- Rounds off one end of a thin earthed brass cylinder that is cast in resin, so that its cut edge doesn't concentrate the field; also holds the cylinder's butted seam shut.
- Cylinder: 41.2 mm bore, 0.4 mm wall. Datum is its end edge.
- Live rod: 18 mm across, on the same axis, at 13.9 kV. Keep at least 9 mm of resin to it.
- At most 1 mm may project past the end edge.
- Must be joined to the bore, with good electrical contact, before casting.
- Carries only a small charging current; up to 100 °C.
- 20,000 a year, two in each product.

A round section has no edge, so one turn of wire does the job, bent from brass that solders readily to the cylinder. Its two ends meet in the solder.

The wire is 2 mm thick. The ring measures 41.1 mm outside, which leaves 0.05 mm all round for solder in the 41.2 mm bore. Inside it is 37.1 mm across, so 9.55 mm of resin remains to the rod. A 3 mm wire would be rounder but would leave only 8.55 mm.

Set with its middle 0.5 mm inside the end, it projects 0.5 mm and stands between the cut edge and the rod.

CAD program (FreeCAD, mm):

```python
"""Screen hoop. The origin is its middle, which sits 0.5 mm inside the cylinder's end edge."""

import FreeCAD as App
import Part
from FreeCAD import Vector

SCREEN_D = 42
SCREEN_T = 0.4
WIRE_D = 2
SOLDER_GAP = 0.05
WIRE_OFF = WIRE_D / 2 + SOLDER_GAP  # from a wire's middle to the face that it is soldered on
HOOP_R = SCREEN_D / 2 - SCREEN_T - WIRE_OFF

hoop = Part.makeTorus(HOOP_R, WIRE_D / 2)

result = hoop
Part.show(result)
```
